This housing joins a handling robot's lower arm to its forearm and carries four motors. 300 a year; indoors, coolant mist.

Datum: z runs along the elbow joint toward the lower arm, x forward, y up. The forearm's axis lies at y = 275, z = 0.
- Joint reducer: pilot Ø280, flange Ø325 seated at z = 43, 16 M12 on Ø305; 12.25 kN m peak.
- Its motor: face at z = −35, 180 square, spigot Ø114.3, four M12 on Ø200; seal 55 × 80 × 8 between.
- Forearm: face at x = 238, spigot Ø170 × 20, 16 M10 on Ø246, and a Ø10 × 30 dowel, half in each part, at (y, z) = (375, 0).
- Three wrist motors: faces at x = 82, 130 square, spigot Ø110, four M8 on Ø145, at (y, z) = (215, −82.5), (347, −72), (347, 72).
- Their gears, up to Ø138, run in grease between x = 112 and 190.
- Bearings: Ø42 × 9 at x = 99 on the forearm's axis, entered blind; Ø47 × 7 at x = 183 on the first wrist motor's axis.
- Two hose brackets, a cable clamp and a stop buffer are screwed on as well.

Two crossing axes, a closed gear room and four motor seats make a shape with many hollows. I cast it in ductile iron in a package of five sand cores; 300 a year pays for the core boxes.

- The hub is about Ø356, enough for the Ø328 bore round the reducer's flange. Sixteen M12 screws hold 16 × 68 kN × 0.12 × 0.1525 m = 19.9 kN m by friction, well above the peak.
- The gear room spans x = 110 to 205, with side walls mostly 14 to 20 mm thick. The wall behind it is 28 mm, so the wrist motors' M8 holes stay blind and cannot leak.
- The forearm's bore is 21 mm deep for its 20 mm spigot. The blind bearing seat has a 2 mm chamfer to catch the ring.
- O-ring steps are cut at the reducer's and forearm's bores.
- The machined faces carry 3 mm of stock and are milled from four sides. The hose brackets get raised pads, so only small areas are cut; the clamp and the buffer sit on pads left as cast.

The part in CadQuery (millimetres):

```python
"""Elbow."""

import math
import cadquery as cq

ELBOW_OFFSET = 275
STOCK = 3  # on machined faces of castings
PLAY = 0.04
SPIGOT_PLAY = 0.12
WIDE = SPIGOT_PLAY - PLAY  # onto a large milled bore that takes a bought unit
SLIDE = 0.02  # onto the bore of a bearing: one ring is pressed, the other slides, so no fitting force passes the balls
LEAD_IN = 0.8
CAST_EDGE = 2  # what the cutter leaves of the chamfer that is cast round an open machined face
BLIND_LEAD = 2  # on teeth and seats that meet out of sight
SHEET = 3.04
PITCH = {3: 0.5, 4: 0.7, 5: 0.8, 6: 1, 8: 1.25, 10: 1.5, 12: 1.75, 16: 2, 20: 2.5, 24: 3}
TAP_DRILL = {3: 2.5, 4: 3.3, 5: 4.2, 6: 5, 8: 6.8, 10: 8.5, 12: 10.2, 16: 14, 20: 17.5, 24: 21}
RIM_R = 172
RIM_W = 119
MOTOR_W = -35
ELBOW_R, ELBOW_NEAR, ELBOW_FAR, ELBOW_FAR_R = 178, 100, -105, 136
GEARBOX_REAR, GEARBOX_FRONT, GEARBOX_TOP, GEARBOX_SIDE = 82, 215, 140, 139
GEAR_ROOM = (110, 205)
SPUR_MODULE = 2
MOTOR_CENTRES = 102
SHAFT_WHEEL = {4: 67, 5: 61, 6: 55}  # teeth: stepped, so that each pinion passes the wheels behind its own by 2 mm or more
MOTOR_PINION = {axis: 2 * MOTOR_CENTRES // SPUR_MODULE - teeth for axis, teeth in SHAFT_WHEEL.items()}
MOTOR_ANGLE = {4: -126, 5: -45, 6: 45}  # about the forearm
SHAFTS = {4: (55, 42.9, 180, 907), 5: (34, 22.2, 150, 1142), 6: (15, 0, 99, 1179)}  # diameter, bore, from, to
FOREARM_REAR = 238
FOREARM_FLANGE = 259
FOREARM_FLANGE_R = 137
FOREARM_SPIGOT = 170
FOREARM_NOSE = FOREARM_REAR - 20  # its spigot is 7 mm into the elbow when the wheels' rear bearing reaches its seat


def pos(x, y=0, z=0):
    return cq.Location((x, y, z))


def at(z):
    return pos(0, 0, z)


def under(z):
    return cq.Location((0, 0, z), (1, 0, 0), 180)


def spin(angle):
    return cq.Location((0, 0, 0), (0, 0, 1), angle)


def polar(r, angle):
    return (r * math.cos(math.radians(angle)), r * math.sin(math.radians(angle)))


def ring(d, count, start=0):
    return [polar(d / 2, start + 360 * k / count) for k in range(count)]


def grid(x, y, about=(0, 0)):
    return [(about[0] + i * x / 2, about[1] + k * y / 2) for i, k in ((-1, -1), (1, -1), (1, 1), (-1, 1))]


HERE, CENTRE = cq.Location(), [(0, 0)]
SIDE = cq.Location(cq.Plane.XZ())  # z toward the lower arm's side
ALONG = cq.Location(cq.Plane.YZ())  # z along a link
TUBE = pos(0, ELBOW_OFFSET) * ALONG  # the forearm's axis in the elbow
MOTOR_AT = {axis: pos(*polar(MOTOR_CENTRES, angle)) for axis, angle in MOTOR_ANGLE.items()}


def outline(*corners):
    """A polygon; a third number rounds that corner."""
    points = [cq.Vector(c[0], c[1], 0) for c in corners]
    sketch = cq.Sketch().face(cq.Wire.makePolygon(points, close=True))
    for x, y, radius in [c for c in corners if len(c) == 3]:
        corner = cq.selectors.NearestToPointSelector((x, y, 0))
        sketch = sketch.reset().vertices(corner).fillet(radius)
    return sketch.reset()


def oblong(length, width, radius):
    return cq.Sketch().rect(length, width).vertices().fillet(radius).reset()


def prism(sketch, z0, z1, frame=HERE):
    return cq.Workplane(cq.Plane(frame * at(min(z0, z1)))).placeSketch(sketch).extrude(abs(z1 - z0))


def turn(section, frame=HERE):
    """A sketch of radius and height, revolved about the frame's z."""
    return cq.Workplane(cq.Plane(frame * SIDE)).placeSketch(section).revolve(360, (0, 0), (0, 1))


def bore(frame, d, start, end, lead=0):
    """A round room from start to end along the frame's z, with a chamfer at its mouth."""
    r, way = d / 2, math.copysign(1, end - start)
    rim = [(r, start + way * lead), (r + lead, start)] if lead else [(r, start)]
    return turn(outline((0, end), (r, end), *rim, (0, start)), frame)


def facing(frame, size, level, way=1):
    """Takes the stock off a face that looks along way."""
    return prism(oblong(*size), level, level + way * (STOCK + 1), frame)


def ring_step(frame, d, level):
    """At the mouth of a bore: it squeezes an O-ring of 2 mm cord by a fifth."""
    return bore(frame, d + 5, level, level - 1.6)


def tapped(frame, points, size, start, end, drilled=None):
    """Thread from start to end; the drill goes 2.5 pitches further, or to drilled."""
    r, way = TAP_DRILL[size] / 2, math.copysign(1, end - start)
    if drilled is None:
        drilled = end + way * 2.5 * PITCH[size]
    tip = drilled + way * r / math.tan(math.radians(59))
    room = turn(outline((0, start), (size / 2, start), (size / 2, end), (r, end), (r, drilled), (0, tip))).val()
    return [room.moved(frame * pos(x, y)) for x, y in points]


def bolted(frame, points, size, length, head, joint):
    """For like screws along the frame's z: their heads bear at head, the tapped piece begins at joint."""
    way = math.copysign(1, joint - head)
    return tapped(frame, points, size, joint, head + way * (length + 1.6 * PITCH[size]))


def reamed(frame, d, start, end):
    r, way = d / 2, math.copysign(1, end - start)
    tip = end + way * r / math.tan(math.radians(59))
    return [turn(outline((0, start), (r, start), (r, end), (0, tip)), frame).val()]


def plug_hole(frame, start, drilled):
    """A lubricant passage, shut by an M12 plug with thread sealant."""
    return tapped(frame, CENTRE, 12, start, start + math.copysign(15, drilled - start), drilled)


def tip_d(module, teeth):
    return module * (teeth + 2)


# Circles of screws: diameter, count, size, length
ARM_REDUCER = {"flange": 325, "pilot": 280, "seat": 40, "flange_top": 75, "case_circle": (305, 16, 12, 55)}
MAIN_MOTOR = {"flange": 18, "spigot": 114.3, "circle": (200, 4, 12, 35)}
WRIST_MOTOR = {"flange": 12, "spigot": 110, "circle": (145, 4, 8, 25)}
DRIVE_2 = at(3)  # on J2 and on J3
WRIST_MOTORS = [TUBE * place * at(GEARBOX_REAR) for place in MOTOR_AT.values()]
SADDLE_R, SADDLE_T = 22, 2.5

ON_RIM = cq.Location(cq.Plane((0, 0, 0), (0, -1, 0), (1, 0, 0)))
ELBOW_SADDLE = spin(195) * pos(ELBOW_R + 6, 0, 48) * ON_RIM
TOP_BRACKET_AT = cq.Location(cq.Plane((120, ELBOW_OFFSET + 48, GEARBOX_SIDE + 2 + SHEET), (0, 1, 0), (0, 0, -1)))
FAR_PAD = pos(125, ELBOW_OFFSET - 40) * under(-152)
ELBOW_GAUGE = spin(90) * pos(-198, 0)
STOP_PAD, STOP_TOP = pos(172, 76) * spin(24), 135
BUFFER_AT = STOP_PAD * at(STOP_TOP - 25)
PINION_BEARING, PINION_BEARING_AT = (35, 47, 7), 183  # outboard of the long J4 pinion

# Cored bores: frame, diameter, start, end, how far the cored hole goes past the floor, chamfer
BORES = [
    (DRIVE_2, ARM_REDUCER["flange"] + 3, RIM_W - 2, ARM_REDUCER["seat"], -STOCK, 0),
    (DRIVE_2, ARM_REDUCER["pilot"] + WIDE, ARM_REDUCER["seat"], -1, 6, 0),
    (HERE, MAIN_MOTOR["spigot"] + WIDE / 2, MOTOR_W, MOTOR_W + 6, -STOCK, LEAD_IN),
    (HERE, 80, MOTOR_W + 6, MOTOR_W + 18, 6, LEAD_IN),
    (TUBE, FOREARM_SPIGOT, FOREARM_REAR, FOREARM_NOSE - 1, 18, 0),
    (TUBE, 42 + SLIDE, GEAR_ROOM[0], SHAFTS[6][2] - 0.5, 3, BLIND_LEAD),  # with end float for the stack of wheels
    *[(frame, WRIST_MOTOR["spigot"] + WIDE / 2, 0, 6, 24, LEAD_IN) for frame in WRIST_MOTORS],
    (TUBE * MOTOR_AT[4], PINION_BEARING[1] + SLIDE, PINION_BEARING_AT - 2, PINION_BEARING_AT + 8, 14, LEAD_IN),
]


def elbow_outline(z, r, front, chin):
    return (
        cq.Workplane("XY", origin=(0, 0, z))
        .moveTo(*polar(r, 80))
        .threePointArc(polar(r, 220 + chin / 2), polar(r, chin))
        .spline([(front - 16, 50), (front, 170)], tangents=[polar(1, chin + 90), (0, 1)], includeCurrent=True)
        .lineTo(front, 230)
        .lineTo(GEARBOX_REAR + 12, 230)
        .spline([polar(r, 80)], tangents=[(0, -1), polar(1, 170)], includeCurrent=True)
        .close()
        .val()
    )


def gear_room():
    top, side = GEARBOX_TOP - 18, GEARBOX_SIDE - 18
    return outline((top, side, 20), (top, -side - 2, 20), (-108, -130, 20), (-108, 40, 30), (14, side, 20))


def elbow_casting():
    top, side = GEARBOX_TOP, GEARBOX_SIDE
    hub = cq.Solid.makeLoft(
        [
            elbow_outline(ELBOW_FAR, ELBOW_FAR_R, 235, -68),
            elbow_outline(35, ELBOW_R, 229, -40),
            elbow_outline(ELBOW_NEAR, ELBOW_R + 3, 226, -36),
        ],
        True,
    )
    part = cq.Workplane(obj=hub).clean().edges(">Z or <Z").fillet(7)
    rim = (
        cq.Workplane("XY", origin=(0, 0, ELBOW_NEAR - 10))
        .circle(RIM_R)
        .extrude(RIM_W + STOCK - ELBOW_NEAR + 10)
        .faces(">Z")
        .edges()
        .chamfer(STOCK + CAST_EDGE)
    )
    part = part.union(rim)
    # Gearbox of the wrist motors, with the forearm's flange
    part = part.union(prism(outline((top, side, 12), (top, -side - 2, 12), (10, -side - 2), (0, -150, 10), (-128, -150, 14), (-128, 70), (-64, 70), (-64, ELBOW_NEAR - 4), (0, side, 16)), GEARBOX_REAR - STOCK, GEARBOX_FRONT, TUBE))
    part = part.union(prism(outline((-92, 90), (-92, ELBOW_NEAR - 1), (-56, ELBOW_NEAR + 2, 70), (-26, 120), (-26, 90)), GEARBOX_REAR + 20, GEARBOX_FRONT - 1, TUBE))  # blends into the hub
    part = part.union(turn(outline((0, 195), (95, 195), (FOREARM_FLANGE_R, 224, 8), (FOREARM_FLANGE_R, FOREARM_REAR + STOCK), (0, FOREARM_REAR + STOCK)), TUBE))
    part = part.union(prism(oblong(76, 86, 8), SHEET - STOCK, 10, TOP_BRACKET_AT * pos(27, 35)))
    part = part.union(prism(oblong(74, 74, 8), -8, STOCK, FAR_PAD * pos(25, 0)))
    part = part.union(prism(oblong(24, 86, 5), -20, 0, ELBOW_SADDLE))
    part = part.union(cq.Workplane(cq.Plane(ELBOW_GAUGE * pos(14, 0, ELBOW_NEAR - 30))).slot2D(56, 28).extrude(22))
    # Stop pad, with the buffer's ledge
    part = part.union(prism(outline((-22, 20), (24, 20, 4), (14, 60, 80), (-2, 100, 3), (-40, 70)), ELBOW_NEAR - 5, STOP_TOP, STOP_PAD))
    part = part.union(prism(oblong(50, 46, 5), ELBOW_NEAR - 5, STOP_TOP - 25, STOP_PAD * pos(0, 2)))
    # Rooms for gears and motors
    part = part.cut(prism(gear_room(), *GEAR_ROOM, TUBE))
    part = part.cut(bore(TUBE * MOTOR_AT[6], tip_d(SPUR_MODULE, MOTOR_PINION[6]) + 8, *GEAR_ROOM))
    part = part.union(prism(oblong(84, 84, 30), PINION_BEARING_AT - 2, GEAR_ROOM[1] + 1, TUBE * MOTOR_AT[4] * pos(-12, -12)))
    # The cored holes, with stock left for the seats
    cores = []
    for frame, d, start, end, core, _ in BORES:
        way = math.copysign(1, end - start)
        cores.append(bore(frame, d - 2 * STOCK, start - way * (STOCK + 2), end + way * core).val())
    part = part.cut(cq.Workplane("XY").newObject(cores))
    part = part.cut(bore(HERE, 62, MOTOR_W, 10))
    part = part.cut(prism(outline((146, 5, 10), (200, 52, 30), (216, 132, 12), (76, 132, 8), (126, 80, 80)), ELBOW_FAR - 1, -12))
    part = part.cut(prism(outline((160, 10), (198, 56, 30), (205, 157, 10), (80, 157)).circle(174, mode="s"), -20, ELBOW_NEAR - 18))
    part = part.cut(turn(outline((0, ELBOW_FAR - 1), (122, ELBOW_FAR - 1), (120, MOTOR_W - STOCK, 3), (0, MOTOR_W - STOCK))))
    motor_room = (
        cq.Workplane(cq.Plane(TUBE * MOTOR_AT[4] * at(-160)))
        .placeSketch(oblong(200, 200, 62), oblong(140, 140, 32).moved(at(GEARBOX_REAR - STOCK + 0.5 + 160)))
        .loft(ruled=True)
    )
    return part.cut(motor_room)


casting = elbow_casting()

seats = [
    *[bore(frame, d, start, end, lead) for frame, d, start, end, _, lead in BORES],
    ring_step(DRIVE_2, ARM_REDUCER["pilot"], ARM_REDUCER["seat"]),
    facing(HERE, (183, 183, 33), MOTOR_W, -1),
    bore(TUBE, 2 * FOREARM_FLANGE_R + 8, FOREARM_REAR + STOCK + 1, FOREARM_REAR),
    ring_step(TUBE, FOREARM_SPIGOT, FOREARM_REAR),
    *[facing(frame, (134, 134, 30), 0, -1) for frame in WRIST_MOTORS],
    facing(TOP_BRACKET_AT * pos(27, 35), (100, 110, 10), SHEET, -1),
    facing(FAR_PAD * pos(25, 0), (100, 100, 10), 0),
]


def circle_bolts(frame, circle, start, head, joint):
    d, count, size, length = circle
    return bolted(frame, ring(d, count, start), size, length, head, joint)


holes = [
    *circle_bolts(DRIVE_2, ARM_REDUCER["case_circle"], 180 / 16, ARM_REDUCER["flange_top"], ARM_REDUCER["seat"]),
    *circle_bolts(at(MOTOR_W), MAIN_MOTOR["circle"], 45, -MAIN_MOTOR["flange"], 0),
    *bolted(TUBE, ring(246, 16), 10, 40, FOREARM_FLANGE, FOREARM_REAR),
    *reamed(TUBE * pos(100, 0, FOREARM_REAR), 10, 0, -16),  # for half of a dowel
    *[room for frame in WRIST_MOTORS for room in circle_bolts(frame, WRIST_MOTOR["circle"], 45, -WRIST_MOTOR["flange"], 0)],
    *bolted(TOP_BRACKET_AT, grid(51, 51, (25.5, 25.5)), 6, 12, 0, SHEET),
    *bolted(FAR_PAD, grid(51, 51, (25.5, 0)), 6, 12, SHEET, 0),
    *bolted(BUFFER_AT, [(6, 6)], 8, 30, 16, 0),
    *bolted(ELBOW_SADDLE, ring(2 * SADDLE_R + 22, 2, 90), 5, 8, SADDLE_T, 0),
    *tapped(ALONG, [(128, -38)], 10, 236, 214),  # for a lifting eye
    *tapped(at(80) * spin(-58) * ALONG, CENTRE, 6, ELBOW_R + 3, ELBOW_R - 6),  # for a hose clip
    *tapped(TUBE, [(128, 127), (108, 127)], 6, GEARBOX_FRONT, GEARBOX_FRONT - 10),  # for a valve bracket
    *reamed(ELBOW_GAUGE, 6, ELBOW_NEAR - 8, ELBOW_NEAR - 32),  # a gauge with two pins, set in one such hole of each link, fixes the joint's zero
    *plug_hole(cq.Location((160, ELBOW_OFFSET, -60), (1, 0, 0), -90), GEARBOX_TOP, 115),
    *plug_hole(pos(170, 182), -150, -120),
    *[room for angle in (90, 0, -90) for room in plug_hole(pos(*polar(104, angle)), MOTOR_W - STOCK, 0)],  # fill, level and drain
]

chips = bore(HERE, 2 * RIM_R + 2, STOP_TOP + 1, RIM_W)
for seat in seats:
    chips = chips.union(seat)

result = casting.cut(chips).cut(cq.Workplane("XY").newObject(holes))
```
